- Seals the lid of a motor's terminal box to IP55. Fitters take the lid off to wire the motor or change its voltage, then refit it.
- All positions are from the centre of the box mouth. Box and lid are both 72 x 70 mm outside, with 3 mm corner radii.
- Box rim: opening 66 x 62 mm, with a solid post filling 8.2 x 8.2 mm at each outer corner.
- Lid rim: opening 65 x 63 mm, with a pad filling 11.5 x 11.5 mm at each outer corner, its inner corner rounded to 6 mm. Both rims are as cast and painted.
- Four M4 screws at (±31.5, ±30.5) pull the lid down. They stand 8.5 mm out of its face and need at least 6 mm of thread in the box. The lid's holes for them are cast with draft and are 5.8 mm wide at its rim.
- Air up to 40 °C, plus the motor's warmth; weather and water jets.
- Yearly need: 20,000.

Since both rims are left as cast, the seal has to take up their unevenness. A 2 mm rubber sheet squeezed by 0.4 mm, a fifth of its thickness, does that. The screws then keep 8.5 - 1.6 = 6.9 mm of thread; a sheet squeezed to 3 mm would leave only 5.5.

EPDM withstands weather, water and warmth, and springs back when the lid is refitted. A flat outline in sheet needs only a steel-rule die.

The gasket copies the lid's rim: 3.5 mm wide along the sides, widening to 11.5 mm pads at the corners. The box rim supports at least 3 mm of that width along every side.

The four holes are 4.5 mm, so the M4 screws pass without dragging the rubber. Each leaves 2.25 mm of rubber to the outer edges. Towards the inside, the box post backs only about 1.4 mm beside each hole. The lid's hole is wider than the gasket's, so just 8.2 - 4.5 - 2.9 = 0.8 mm of that is squeezed between lid and post. Water coming down a screw is stopped there, so that is the place to watch in the IP55 test.

CAD program (FreeCAD, mm):

```python
"""Lid gasket."""

import FreeCAD as App
import Part
from FreeCAD import Vector

CLEAR = {3: 3.4, 4: 4.5, 6: 6.6, 8: 9}  # ISO 273
BOX = (72, 70)
BOX_R = 3
BOX_SCREWS = (63, 61)
LID_GASKET_T = 2
LID_INSET = 1.5
LID_WALL = 2


def corners(wide, high):
    return [(a * wide / 2, b * high / 2) for a, b in ((1, 1), (-1, 1), (-1, -1), (1, -1))]


def disc(d, z0, z1, at=((0, 0),)):
    """Round bosses or holes from z0 to z1."""
    return [Part.makeCylinder(d / 2, z1 - z0, Vector(x, y, z0)) for x, y in at]


def block(size, radius, z0, z1, at=((0, 0),)):
    """Pads or pockets with round corners from z0 to z1."""
    wide, high = size
    bodies = []
    for x, y in at:
        body = Part.makeBox(wide, high, z1 - z0, Vector(x - wide / 2, y - high / 2, z0))
        upright = [e for e in body.Edges if e.BoundBox.ZLength > (z1 - z0) / 2]
        bodies.append(body.makeFillet(radius, upright))
    return bodies


def lid_mouth(z0, z1):
    wide, high = [side - 2 * (LID_INSET + LID_WALL) for side in BOX]
    mouth = Part.makeBox(wide, high, z1 - z0, Vector(-wide / 2, -high / 2, z0))
    return mouth.cut(block((23, 23), 6, z0, z1, corners(*BOX)))


gasket = block(BOX, BOX_R, 0, LID_GASKET_T)[0]
gasket = gasket.cut(lid_mouth(0, LID_GASKET_T))
gasket = gasket.cut(disc(CLEAR[4], 0, LID_GASKET_T, corners(*BOX_SCREWS)))

result = gasket.removeSplitter()
Part.show(result)
```
